Each track of a small crawler is tensioned by moving its front wheel. One of these parts holds each end of the wheel's axle and slides in a steel channel. A robot has four, so 40 are made a year.

Datum: the axle's centre, with lengths toward the rear.
- Axle end: 20 mm. A 28 mm ring on the axle bears on the part's inner face.
- Channel: 92 high inside, with 4 mm inner corner radii. From the ring's face to the channel's web is nominally 16 mm, of which a shim takes 1; thinner or thicker shims make up for welding errors.
- A crossbar joins the two parts of a pair. Its centre is at 113, with M8 threads 18 above and below the axle's height.
- An M12 bolt pushes one part of the pair on its rear end, 39 above the axle.
- Rear limit: 131.
- The wheel is pulled back with up to 1.7 kN. Mud and water reach everything.

The 16 mm of room less the shims leaves 15 mm, so I mill this from 15 mm 6061 plate. Half the wheel's pull, 850 N, on a 20 × 15 mm bore is under 3 MPa, so aluminium is ample and doesn't rust in the channel.

The block is 90 high, which leaves 1 mm above and below in the channel. It runs from 20 ahead of the axle to 125 behind it. A 3 mm bevel round the outer face clears the channel's inner radii; a square edge would ride on them.

An 11 mm deep pocket in the inner face takes out weight and leaves a 4 mm web. It starts 22 behind the axle, so the ring bears on solid metal, and ends at 96, which leaves a 29 mm block for the bar's screws and the pushing bolt. The two M8 screws are countersunk, because their heads lie on the side that slides along the channel.

The part in build123d (millimetres):

```python
"""Slider."""

import math
from functools import cache
from build123d import *

WHEEL_BEARING = (20, 47, 14)
SLIDER_X, SLIDER_H, SLIDER_T, SLIDER_BEVEL, SLIDER_POCKET = (-20, 125), 90, 15, 3, (22, 96, 36, 11)  # pocket: ends, half height and depth
CROSSHEAD_X = 113
CROSSHEAD_SCREWS = [(0, -18), (0, 18)]
CLEAR = {3: 3.4, 4: 4.5, 5: 5.5, 6: 6.6, 8: 9, 10: 11, 12: 13.5, 16: 17.5}
CUT = Mode.SUBTRACT
CENTRE = [(0, 0)]


def polar(r, angle, across=0):
    c, s = math.cos(math.radians(angle)), math.sin(math.radians(angle))
    return r * c - across * s, r * s + across * c


def shifted(points, by):
    """The points moved to by = (x, y), or (x, y, turn)."""
    turn = by[2] if len(by) > 2 else 0
    return [(by[0] + u, by[1] + v) for u, v in (polar(x, turn, y) for x, y in points)]


def outline(*corners):
    """A polygon; a corner (x, y, r) is rounded."""
    if sum(a[0] * b[1] - a[1] * b[0] for a, b in zip(corners, corners[1:] + corners[:1])) < 0:
        corners = corners[::-1]
    with BuildSketch() as sketch:
        Polygon(*[c[:2] for c in corners], align=None)
        for x, y, r in (c for c in corners if len(c) > 2):
            fillet(sketch.vertices().sort_by_distance((x, y, 0))[0], r)
    return sketch.sketch


def oblong(x0, x1, y0, y1, r=0):
    return outline(*[(x, y, r) if r else (x, y) for x, y in ((x0, y0), (x1, y0), (x1, y1), (x0, y1))])


def rounds(d, z0, z1, at=CENTRE, on=Plane.XY, mode=Mode.ADD):
    with Locations(*[on.location * Pos(x, y, (z0 + z1) / 2) for x, y in at]):
        Cylinder(d / 2, abs(z1 - z0), mode=mode)


def holes(d, z0, z1, at=CENTRE, on=Plane.XY):
    rounds(d, z0, z1, at, on, CUT)


def sunk(size, face, at=CENTRE):
    """Countersinks for ISO 10642 heads, in a face that looks up."""
    with Locations(*[(x, y, face - 0.56 * size) for x, y in at]):
        Cone(0, 1.12 * size, 1.12 * size, mode=CUT)


YOKE_SCREWS = shifted(CROSSHEAD_SCREWS, (CROSSHEAD_X, 0))


def slider_pocket():
    x0, x1, half, _ = SLIDER_POCKET
    return oblong(x0, x1, -half, half, 10)


@cache
def make_slider():
    with BuildPart() as slider:
        extrude(oblong(*SLIDER_X, -SLIDER_H / 2, SLIDER_H / 2, 5), -SLIDER_T)
        chamfer(slider.faces().sort_by(Axis.Z)[-1].edges(), SLIDER_BEVEL)
        extrude(Pos(0, 0, -SLIDER_T) * slider_pocket(), SLIDER_POCKET[3], mode=CUT)
        holes(WHEEL_BEARING[0], -SLIDER_T, 0)
        holes(CLEAR[8], -SLIDER_T, 0, YOKE_SCREWS)
        sunk(8, 0, YOKE_SCREWS)
    return slider.part


result = make_slider()
```
